- Carries a motor's outer rotor ring and drives a sun pinion with it.
- Datum: motor axis; heights from the housing's inner face.
- Rotor ring: steel, bore 85.4 mm, top at 20. Its magnets end at 16.8.
- Pinion: 18 teeth of module 0.5, tips ground to 9.4, ending at 17.5. The hub may use it from 14.4 up.
- Bearing: bore 15, from 14.7 to 18.2, with a thin inner ring and little play.
- Encoder magnet: 8 × 2.5, on the axis, top at 20.
- Fixed windings: up to 18.2, within 81 across. Fixed lid: at 20.6.
- Torque 2.8 N m at the peak, about 1,070 rpm; warm, about 60 °C.
- It should be light, as its inertia is felt at the knee.
- 2,000 a year.

Between windings and lid there are 2.4 mm. The web takes 1.4 of them, from 18.6 to 20, and runs 0.4 above the windings and 0.6 below the lid.

The hub is turned from 6061. Its rim, 85.5 across, is pressed into the steel ring with 0.1 of interference; aluminium grows more than steel, so heat tightens the fit. A short skirt reaches down to the magnets and sets the ring's height.

- One toothed bore is broached right through. Below, it is pressed on the pinion's ground tips, which centre it; above, it holds the encoder magnet.
- The journal is 14.97, for bonding. A press fit, or swelling from the pinion's press, would take the thin bearing's play.
- Six windows leave six spokes, 3.4 wide at the root. At 2.8 N m each sees at most 12.3 N × 24 mm, or 108 MPa, against a yield of about 275.

The part in CadQuery (millimetres):

```python
"""Rotor hub."""

from math import atan2, cos, degrees, radians, sin
import cadquery as cq

MODULE = 0.5
SUN_TEETH = 18
GEAR_Z = 7
GEAR_W = 7
END_PLAY = 0.1
UPPER_BEARING = (15, 21, 3.5)
PRESS = 0.02
YOKE_PRESS = 0.1
JOURNAL_D = UPPER_BEARING[0] - 0.03  # bonded: neither heat nor the sun's press fit swells the thin inner ring
PLATE_Z = GEAR_Z + GEAR_W + 2 * END_PLAY
PLATE_T = 4
PLATE_TOP = PLATE_Z + PLATE_T
YOKE_BORE = 85.4
MAGNET_Z = 7.5
MAGNET_L = 9.3
WEB_Z = 18.6
WEB_T = 1.4
SKIRT_D = 82.4
SPLINE_Z = 14.4
SPLINE_D = 9.4
SPLINE_BORE = 8.03
WINDOW_R, WINDOW_SPAN, SPOKES = (14, 38), 46, 6


def polar(r, angle):
    return r * cos(radians(angle)), r * sin(radians(angle))


def lathe(*points):
    """A half section through (radius, z) points, turned about Z."""
    return cq.Workplane("XZ").polyline(points).close().revolve(360, (0, 0, 0), (0, 1, 0))


def sector(r0, r1, a0, a1, height, corner):
    middle = (a0 + a1) / 2
    return (
        cq.Workplane("XY")
        .moveTo(*polar(r0, a0))
        .lineTo(*polar(r1, a0))
        .threePointArc(polar(r1, middle), polar(r1, a1))
        .lineTo(*polar(r0, a1))
        .threePointArc(polar(r0, middle), polar(r0, a0))
        .close()
        .extrude(height)
        .edges("|Z")
        .fillet(corner)
    )


def gear(teeth, tip_r, root_r):
    """Involute teeth of 20 degrees, the first on +x."""
    pitch_r = MODULE * teeth / 2
    base_r = pitch_r * cos(radians(20))

    def involute(r):
        t = max((r / base_r) ** 2 - 1, 0) ** 0.5
        return degrees(t - atan2(t, 1))

    def half(r):
        return 90 / teeth + involute(pitch_r) - involute(r)

    middle_r = (base_r + tip_r) / 2
    outline = cq.Workplane("XY").moveTo(*polar(root_r, -half(root_r)))
    for k in range(teeth):
        a = 360 * k / teeth
        outline = (
            outline.lineTo(*polar(base_r, a - half(base_r)))
            .threePointArc(polar(middle_r, a - half(middle_r)), polar(tip_r, a - half(tip_r)))
            .threePointArc(polar(tip_r, a), polar(tip_r, a + half(tip_r)))
            .threePointArc(polar(middle_r, a + half(middle_r)), polar(base_r, a + half(base_r)))
            .lineTo(*polar(root_r, a + half(root_r)))
            .threePointArc(polar(root_r, a + 180 / teeth), polar(root_r, a + 360 / teeth - half(root_r)))
        )
    return outline.close()


def spline():
    """The hub is centred and pressed on the ground tips of the sun's teeth."""
    return gear(SUN_TEETH, (SPLINE_D - PRESS) / 2, SPLINE_BORE / 2)


def rotor_hub_section():
    """One bore runs through: the sun's spline below, the encoder's magnet above."""
    r, journal, top = (YOKE_BORE + YOKE_PRESS) / 2, JOURNAL_D / 2, WEB_Z + WEB_T
    return [(SPLINE_BORE / 2, SPLINE_Z), (journal - 0.3, SPLINE_Z), (journal, SPLINE_Z + 0.3), (journal, PLATE_TOP), (journal + 0.8, PLATE_TOP), (journal + 0.8, WEB_Z), (SKIRT_D / 2, WEB_Z),
            (SKIRT_D / 2, MAGNET_Z + MAGNET_L), (r - 0.3, MAGNET_Z + MAGNET_L), (r, MAGNET_Z + MAGNET_L + 0.5), (r, top), (SPLINE_BORE / 2, top)]


def rotor_window():
    return sector(*WINDOW_R, -WINDOW_SPAN / 2, WINDOW_SPAN / 2, WEB_T, 3.5).translate((0, 0, WEB_Z))


hub = lathe(*rotor_hub_section())
hub = hub.cut(spline().extrude(WEB_Z + WEB_T - SPLINE_Z).translate((0, 0, SPLINE_Z)))
window = rotor_window()
for k in range(SPOKES):
    hub = hub.cut(window.rotate((0, 0, 0), (0, 0, 1), 360 * k / SPOKES))

result = hub
```
